A 27 kg benchtop instrument has a front panel set back between two hollow bezels. At each front corner an upright ties side rail, bezels and cheek together. One shape must serve left and right, turned over; 300 a year.

Datum (mm): x rearward from the rail's front end, y outward from the case's middle, z up from half height.

- Rail: end face x 0, M4 threads at y 217, z ±25.5.
- Bezels: open ends at y 221, outer faces z ±88.5, sills z ±64.5. Each has a web from x −9.5 to −3.5, beginning at z ±57, with an M3 thread at y 216.5, z ±68.
- Front panel: edge at y 211.7.
- Cheek: back face x −26, M3 threads at y 216.5, z ±44. It hides what lies behind it.
- Covers: front edges x 0, outer faces y 225 and z ±87.5.
- The lower bezel carries the front feet. If the case rocks on two feet, it pushes up with 130 N.

Four neighbours meet here at different depths, which calls for a stepped solid. It is milled from 6061-T6 and powder-coated. Everything is symmetrical about half height, so the piece fits either side.

- A 5 mm outer plate, 177 mm high, closes the bezels' open ends. It stands 1 mm proud of the covers and so hides the front edges of their sides. Its outer edges at top and bottom, 26 mm long, have 4 mm bevels.
- The inner part begins at y 212, 0.3 mm from the panel.
- A gap 8.5 mm wide takes each bezel's 6 mm web. The 3.5 mm lug behind it passes the bezel's M3 screw.
- Ledges at z ±64.4 lie 0.1 mm from the bezels' sills. The foot's load, 27 × 9.81/2 = 132 N, therefore ends on a ledge and not on an M3 screw in shear.
- The two rail screws sit in 8 mm wells, 16 mm deep, with 10 mm of metal under their heads. The cheek covers the wells.

CAD program (CadQuery, mm):

```python
"""Corner post."""

import cadquery as cq

BOTH = (1, -1)
CLEAR, COUNTERBORE = {3: 3.4, 4: 4.5, 5: 5.5, 8: 8.5}, {3: 6, 4: 8}

CASE_W = 450
CASE_H = 175
TRIM_Y, TRIM_Z = CASE_W / 2 + 1, CASE_H / 2 + 1  # the grey parts stand 1 proud of the covers
TRIM_T, TRIM_CHAMFER = 5, 4
TRIM_IN = TRIM_Y - TRIM_T
RAIL_PORT_Y, RAIL_PORT_Z = 217, 25.5
POST_D, POST_IN, POST_SEAM = 26, 212, 0.6
POST_LUG = 3.5
LUG_Z = 75
POST_GRIP = 10
PANEL_X = -12
SILL_Z = 64.5
POST_SCREWS = [(RAIL_PORT_Y, j * RAIL_PORT_Z) for j in BOTH]
CHEEK_SCREWS = [((POST_IN + TRIM_IN) / 2, j * 44) for j in BOTH]
BEZEL_SCREWS = [((POST_IN + TRIM_IN) / 2, j * 68) for j in BOTH]

trim = (
    cq.Workplane("YZ")
    .polyline([(y, j * z) for j in BOTH for y, z in [(TRIM_Y, TRIM_Z - TRIM_CHAMFER), (TRIM_Y - TRIM_CHAMFER, TRIM_Z), (TRIM_IN, TRIM_Z)][::j]])
    .close()
    .extrude(-POST_D)
)

half = [(0, LUG_Z), (-POST_LUG, LUG_Z), (-POST_LUG, 53), (PANEL_X, 53), (PANEL_X, SILL_Z - 0.1), (-POST_D, SILL_Z - 0.1)]  # seats of the bezels
inner = (
    cq.Workplane("XZ", origin=(0, POST_IN, 0))
    .polyline([(x, j * z) for j in BOTH for x, z in half[::j]])
    .close()
    .extrude(POST_IN - TRIM_IN)
    .edges("|Y")
    .filter(lambda e: abs(abs(e.Center().z) - 53) < 0.01)
    .fillet(3)
)

seam = (
    cq.Workplane("XY")
    .polyline([(-POST_D, TRIM_Y), (POST_SEAM - POST_D, TRIM_Y), (-POST_D, TRIM_Y - POST_SEAM)])
    .close()
    .extrude(TRIM_Z, both=True)
)  # seam to the cheek

front = cq.Workplane(cq.Plane(origin=(-POST_D, 0, 0), xDir=(0, 1, 0), normal=(-1, 0, 0)))

result = (
    trim.union(inner)
    .cut(seam)
    .copyWorkplane(front)
    .pushPoints(POST_SCREWS)
    .cboreHole(CLEAR[4], COUNTERBORE[4], POST_D - POST_GRIP)
    .copyWorkplane(cq.Workplane("YZ"))
    .pushPoints(CHEEK_SCREWS + BEZEL_SCREWS)
    .hole(CLEAR[3])
)
```
